- Job: hold three photoelectric sensors that look down between the bars of a reinforcing mat, so that a cart can slow and stop over a cross bar.
- Sensors: M12 barrels 55 long, 25 g each, with a nut on either side. They stand upright at x 45 and y −45, 0 and 45, faces 143 below the tray.
- Datum: the underside of the cart's tray, at its middle; y runs along the travel.
- Each sensor must shift at least 5 mm either way along y, to set the stopping place.
- Fixing: M4 threads in the tray at (6, −20) and (6, 40).
- The sensors' leads come down through the tray at (−25, −10) and must reach the sensors' tops.
- Shaking, splashes and cement dust. 60 a year.

Three light sensors hang well below a flat tray, so the load is trivial and the shape is a matter of reach. I fold 2 mm 5052 into a Z: a top flange under the tray, a web at x 23, and a shelf 103 mm down that runs out to x 59. The shelf grips each barrel 38 mm above its face, with room for both nuts.

Each sensor sits in a slot 12.4 wide and 24 long. That gives 5.8 mm of shift either way, and 21 mm of sheet stays between neighbouring slots.

The web would stand between the leads and the sensors. I cut it and the top flange away over the last 29 mm at one end, down to 75 mm below the tray, and the leads pass there. Both screws keep their full flange. Laser and press brake need no tooling for 60 pieces.

The model, in FreeCAD:

```python
"""Eye bracket. Carries the three cross-bar sensors in slots, between the running bars.

x and y start at the tray's middle; the tray's underside is at z = 175, and z points up.
"""

import FreeCAD as App
import Part
from FreeCAD import Vector

SHEET = 2
CLEAR = {3: 3.4, 4: 4.5, 5: 5.5, 6: 6.6, 8: 8.4}  # ISO 273 clearance holes
BAR = 20
CROSS_Z = 165
FLOOR_Z = CROSS_Z + BAR / 2
EYE_X, EYE_Z, EYES, EYE_WEB_X, EYE_REACH = 45, 70, (-45, 0, 45), 23, 65  # slow, stop, slow
EYE_SCREWS = [(6, -20), (6, 40)]


def edges_at(shape, corners):
    """The edges along y through corners (x, z)."""
    return [e for e in shape.Edges
            if e.BoundBox.YLength > 2 * EYE_REACH - 0.01
            and any(abs(e.CenterOfMass.x - x) < 0.01 and abs(e.CenterOfMass.z - z) < 0.01 for x, z in corners)]


def slot(x, y, z, width, length, depth):
    """A round-ended slot along y, centred on x, y; depth along +z."""
    r = width / 2
    y0, y1 = y - length / 2, y + length / 2
    a, b = Vector(x + r, y0 + r, z), Vector(x + r, y1 - r, z)
    c, d = Vector(x - r, y1 - r, z), Vector(x - r, y0 + r, z)
    edges = [
        Part.LineSegment(a, b).toShape(),
        Part.Arc(b, Vector(x, y1, z), c).toShape(),
        Part.LineSegment(c, d).toShape(),
        Part.Arc(d, Vector(x, y0, z), a).toShape(),
    ]
    return Part.Face(Part.Wire(edges)).extrude(Vector(0, 0, depth))


top, low = FLOOR_Z - SHEET / 2, EYE_Z + SHEET / 2
half = SHEET / 2
left, right = EYE_WEB_X - half, EYE_WEB_X + half
section = [
    (-4, top + half), (right, top + half), (right, low + half), (EYE_X + 14, low + half),
    (EYE_X + 14, low - half), (left, low - half), (left, top - half), (-4, top - half),
]
points = [Vector(x, -EYE_REACH, z) for x, z in section]
bracket = Part.Face(Part.makePolygon(points + points[:1])).extrude(Vector(0, 2 * EYE_REACH, 0))

# Bends: inside radius SHEET, outside radius 2 * SHEET
bracket = bracket.makeFillet(SHEET, edges_at(bracket, [(left, top - half), (right, low + half)]))
bracket = bracket.makeFillet(2 * SHEET, edges_at(bracket, [(right, top + half), (left, low - half)]))

cuts = [Part.makeBox(40, EYE_REACH - 36, FLOOR_Z - EYE_Z - 30, Vector(-5, -EYE_REACH, EYE_Z + 30))]
for x, y in EYE_SCREWS:
    cuts.append(Part.makeCylinder(CLEAR[4] / 2, SHEET, Vector(x, y, FLOOR_Z - SHEET)))
for y in EYES:
    cuts.append(slot(EYE_X, y, EYE_Z, 12.4, 24, SHEET))
for tool in cuts:
    bracket = bracket.cut(tool)

result = bracket.removeSplitter()
Part.show(result)
```
